On top of a delivery robot's base, a metal deck plate 392 x 669 with 78 corners carries the shelf rack; a white cover, one for each of 600 robots a year, has to hide the plate and its edge. Heights are from the floor, x and y from the plate's middle: its top is at height 279 and it is 6 thick, with M4 threads at (±174, ±266). Two steel feet, 248 x 60 with 6 mm corners, are bolted straight to it at y ±304 after the cover is on. A lidar looks out below the deck and needs the space under height 245 free all round. Hands, totes and cleaning cloths touch the cover; the rack's weight must not rest on it.

The cover is a shallow tray turned over, which vacuum forming makes from one ABS sheet with a simple tool. The sheet is 2.5 thick.

It is 406 x 682 at its lower edge, with 85 corners, and 33.5 high, so the edge ends at height 248, just above the lidar's view. The sides lean 3 degrees to leave the tool, and the top edge is rounded to 4. That keeps more than 2 mm between its sides and the plate.

Two windows of 249 x 61 are routed through the top, half a millimetre clear of the feet, so the feet stand on metal and the plastic can't creep under the rack's screws. At each end a strip under 5 mm wide is left outside the window; the turned-down wall right beneath it holds it straight. Four 5 mm holes take the M4 screws.

The model, in CadQuery:

```python
"""Deck cover. Origin in the middle of its lower edge, which lies at height 248."""

import math
import cadquery as cq

SIDES = (1, -1)


def four(x, y, about=(0, 0)):
    return [(about[0] + sx * x, about[1] + sy * y) for sy in (-1, 1) for sx in SIDES]


def tan(degrees):
    return math.tan(math.radians(degrees))


COVER_T = 2.5
DECK_W, DECK_L, DECK_R, DECK_Z, DECK_DRAFT, DECK_EDGE = 406, 682, 85, 248, 3, 4
DECK_PLATE_Z = 273
DECK_PLATE_T = 6
DECK_SEAT = DECK_PLATE_Z + DECK_PLATE_T
DECK_SCREW_AT = four(174, 266)
FOOT_W = 248
FOOT_IN = 24
FOOT_OUT = 36
COLUMN_Y = 298


def on_columns(points):
    return [(end * x, end * (COLUMN_Y + y)) for end in (-1, 1) for x, y in points]


def deck_body(inset, below=0):
    grow = below * tan(DECK_DRAFT) - inset
    outline = (
        cq.Sketch()
        .rect(DECK_W + 2 * grow, DECK_L + 2 * grow)
        .vertices()
        .fillet(DECK_R + grow)
        .reset()
    )
    return (
        cq.Workplane("XY", origin=(0, 0, -below))
        .placeSketch(outline)
        .extrude(DECK_SEAT + COVER_T - DECK_Z - inset + below, taper=DECK_DRAFT)
        .faces(">Z")
        .edges()
        .fillet(DECK_EDGE - inset)
    )


FOOT_WINDOW = (FOOT_W + 1, FOOT_IN + FOOT_OUT + 1, 6.5)
FOOT_WINDOW_AT = on_columns([(0, (FOOT_OUT - FOOT_IN) / 2)])

top = cq.Workplane("XY", origin=(0, 0, DECK_SEAT - DECK_Z - 1))
window_w, window_l, window_r = FOOT_WINDOW
windows = (
    top.pushPoints(FOOT_WINDOW_AT)
    .box(window_w, window_l, 2 * COVER_T, centered=(True, True, False))
    .edges("|Z")
    .fillet(window_r)
)
screw_holes = top.pushPoints(DECK_SCREW_AT).circle(2.5).extrude(2 * COVER_T)

cover = deck_body(0).cut(deck_body(COVER_T, 1)).cut(windows).cut(screw_holes)

result = cover
```
